This arm carries one hub motor of an indoor robot and lets it swing over sills; left and right together make 2,000 a year. Taking the axle as datum, with x forward and z up, a 14 mm pivot pin must be held fast at (125, −27.5), the motor's flange has a 20 mm pilot and four M6 threads on a 36 mm circle, and two dampers hang on shoulder screws with M6 threads at (±36, 0), on the face away from the motor. A buffer at x = 0 and a stop at x = −20 meet the arm from above at z = 26, and the floor plate at z = −40.5 must stop it when the wheel has dropped 6 mm. At full bump the tyre pushes up with 400 N, and since tyre and dampers lie on opposite sides, the arm is twisted with 17 N m.

Twist governs here, not bending. A solid plate is stiff in twist and has no welds, so the arm is milled from 14 mm 6061-T6. Near the pivot, where it is about 27 mm high, 17 N m gives 13 MPa of shear. The thickness also gives the pressed pin a seat one diameter long, and the shoulder screws a full thread.

The outline follows the stops. The back is flat at 26 mm above the axle, from the rear damper to just ahead of the axle, for buffer and stop. Below the axle a rounded heel reaches down to z = −34.5, 6 mm above the floor plate, and ends the droop without another part. Round the pin and the rear damper the edge has a 12 mm radius.

All holes run straight through and both faces are alike. Turned over, the same piece serves the other side, so there is one program and one spare part. The motor's leads leave through the open pilot hole.

The model, in OpenSCAD:

```openscad
// Wheel arm. It lies flat, with the axle at the origin: x is forward, y is the brief's z, and z runs through the thickness.
// Both faces are alike, so that one piece serves left and right.

$fn = 96;
eps = 0.01;

SIDES = [1, -1];
CLEAR_M6 = 6.6;  // clearance hole, ISO 273 medium

function polar(radius, angle) = [radius * cos(angle), radius * sin(angle)];

SKIRT_Z = 35;
SKIRT_T = 3;
CHASSIS_Z = SKIRT_Z + SKIRT_T;
CHASSIS_T = 4;
FLOOR_Z = CHASSIS_Z + CHASSIS_T;
WHEEL_D = 165;
AXLE_Z = WHEEL_D / 2;
MOTOR_PCD = 36;  // the hub motor's flange: four M6 and a pilot
MOTOR_PILOT = 20;
ARM_L = 125;  // a long arm on a low pivot: braking takes only 0.44 of its force off the tyre
PIVOT_Z = 55;
ARM_T = 14;
ARM_EYE_R = 12;
ARM_BACK = 26;
ARM_BACK_X = 12;
WHEEL_DROOP = 6;
HEEL_Z = FLOOR_Z + WHEEL_DROOP + ARM_EYE_R;
PIN_D = 14;
DAMPER_X = 36;
MOTOR_SCREWS = [for (a = [45, 135, 225, 315]) polar(MOTOR_PCD / 2, a)];
ARM_EYE = [ARM_L, PIVOT_Z - AXLE_Z];
CHAMFER = 0.4;

// Round the rear damper's eye, the heel, the pivot's eye and the flat back.
module arm_outline(inset = 0) {
    back = ARM_BACK - ARM_EYE_R;
    offset(r = ARM_EYE_R - inset)
        polygon([[-DAMPER_X, 0], [0, HEEL_Z - AXLE_Z], ARM_EYE, [ARM_BACK_X, back], [-DAMPER_X, back]]);
}

module arm_blank() {
    hull() {
        linear_extrude(ARM_T) arm_outline(CHAMFER);
        translate([0, 0, CHAMFER]) linear_extrude(ARM_T - 2 * CHAMFER) arm_outline();
    }
}

module hole(d) {
    translate([0, 0, -eps]) cylinder(h = ARM_T + 2 * eps, d = d);
}

// A through hole with both rims chamfered.
module chamfered_hole(d) {
    r = d / 2;
    rim = CHAMFER + eps;
    hole(d);
    translate([0, 0, -eps]) cylinder(h = rim, r1 = r + rim, r2 = r);
    translate([0, 0, ARM_T - CHAMFER]) cylinder(h = rim, r1 = r, r2 = r + rim);
}

difference() {
    arm_blank();
    chamfered_hole(MOTOR_PILOT);
    translate(ARM_EYE) chamfered_hole(PIN_D);
    for (p = MOTOR_SCREWS) translate(p) hole(CLEAR_M6);
    for (s = SIDES) translate([s * DAMPER_X, 0]) hole(6);
}
```
